This part raises a robot's 2 kg camera head by 85° from level: a gearmotor's 10 mm square shaft end, 12 mm long and standing on its corner when the part lies level, turns it with 25 N m, or 40 N m at most, and an 8 mm pin 695 mm away carries the head. A passive rod 14 mm high, with 26 mm eyes, runs parallel in the same plane, its centre line 22 mm below when folded and its pivots 30 mm further toward the head. Behind the shaft, a fixed face lies 24 mm from its axis; play at the shaft shakes the picture, the mast works outdoors, and six are needed a year.

Play is the first worry: 0.1 mm across the 10 mm square would show as about 7 mm at the camera. So the driven eye is slit by 1.5 mm at one corner of the square, and an M4 screw draws it tight. The clamping tail ends 20 mm from the axis, and its rounded corners swing past the fixed face.

The neighbouring rod limits the height. With a bar 14 mm high and eyes of 26 mm, an eye of one rod passes the bar of the other with 22 − 13 − 7 = 2 mm to spare.

The bar is 12 mm thick, the length of the square. At the motor's 40 N m peak it sees 40,000 / 392 = 102 MPa, well below the yield of 6061-T6.

It is laser cut from 12 mm plate, which gives bar, eyes and tail in one outline. The far eye is reamed to 8 mm. The square is broached, because a cut edge would not fit closely enough.

CAD program (build123d, mm):

```python
"""Mast drive rod."""

from types import SimpleNamespace as Sizes
from build123d import *

PITCH = {3: 0.5, 4: 0.7, 5: 0.8, 6: 1.0, 8: 1.25, 10: 1.5, 12: 1.5, 16: 1.5, 22: 1.5}  # M12 and up: glands and panel parts
TAP_DRILL = {3: 2.5, 4: 3.3, 5: 4.2, 6: 5.0, 8: 6.8, 10: 8.5, 12: 10.5, 16: 14.5, 22: 20.5}
CLEAR = {3: 3.4, 4: 4.5, 5: 5.5, 6: 6.6, 8: 9.0, 10: 11.0}
EDGE = 0.5  # lead-in on turned edges and on seats
MAST_L = 695
MAST_ROD = (14, 12)
MAST_EYE = 26
MAST_SQUARE = 10
MAST_PIN = 8
MAST_CLAMP = Sizes(tail=20, low=-10, high=8, slit=1.5, screw=14)  # draws the drive rod's eye tight on the square
NORTH = (0, 1, 0)
SOUTH = (0, -1, 0)
CUT = Mode.SUBTRACT


def contour(steps, edge=EDGE):
    """Half section of a turned piece through (diameter, z), its outside corners chamfered."""
    points = [Vector(d / 2, 0, z) for d, z in steps]
    trios = list(zip(points[-1:] + points[:-1], points, points[1:] + points[:1]))
    hand = sum(b.cross(c).Y for _, b, c in trios)
    outline = []
    for a, b, c in trios:
        into, out = (b - a).normalized(), (c - b).normalized()
        size = min(edge, (b - a).length * 0.3, (c - b).length * 0.3)
        square = into.cross(out).Y * hand > 0 and abs(into.dot(out)) < 0.01
        outline += [b - into * size, b + out * size] if edge and square and b.X > 0 else [b]
    return Face(Wire.make_polygon(outline))


def bore(spots, face, steps):
    """Stepped holes into a face that looks toward 'face', as (diameter, depth) from the mouth down."""
    section = contour([(0, 0), *[(d, -z) for d, z in steps], *([(0, -steps[-1][1])] if steps[-1][0] else [])], 0)
    with Locations(*[Plane(p, z_dir=face).location for p in spots]):
        add(Solid.revolve(section, 360, Axis.Z), mode=CUT)


def drill(spots, face, d, depth, blind=False):
    bore(spots, face, [(d, 0), (d, depth), *([(0, depth + d * 0.18)] if blind else [])])


def tap(spots, face, m, depth, blind=True):
    core, end = TAP_DRILL[m], depth + 2 * PITCH[m]
    bore(spots, face, [(m, 0), (m, depth), *([(core, depth), (core, end), (0, end + core * 0.18)] if blind else [])])


def holes(spots, d):
    """Round holes in the sketch in hand."""
    with Locations(*spots):
        Circle(d / 2, mode=CUT)


def span(x0, x1, y0, y1, r=0, mode=Mode.ADD):
    """A rectangle between four edges, in the sketch in hand."""
    with Locations(((x0 + x1) / 2, (y0 + y1) / 2)):
        RectangleRounded(abs(x1 - x0), abs(y1 - y0), r, mode=mode) if r else Rectangle(abs(x1 - x0), abs(y1 - y0), mode=mode)


driven = True

c, middle = MAST_CLAMP, MAST_ROD[1] / 2
with BuildPart() as p:
    with BuildSketch() as outline:
        span(-MAST_L, 0, -MAST_ROD[0] / 2, MAST_ROD[0] / 2)
        with Locations((0, 0), (-MAST_L, 0)):
            Circle(MAST_EYE / 2)
        fillet(outline.vertices().filter_by(lambda v: abs(v.Y) > 1), 12)
        holes([(-MAST_L, 0)], MAST_PIN)
        if driven:
            span(0, c.tail, c.low, c.high, 2)
            span(0, c.tail, -c.slit / 2, c.slit / 2, mode=CUT)
            Rectangle(MAST_SQUARE, MAST_SQUARE, rotation=45, mode=CUT)
        else:
            holes([(0, 0)], MAST_PIN)
    extrude(amount=MAST_ROD[1])
    if driven:
        drill([(c.screw, c.high, middle)], NORTH, CLEAR[4], c.high)
        tap([(c.screw, c.low, middle)], SOUTH, 4, -c.low, False)

result = p.part
```
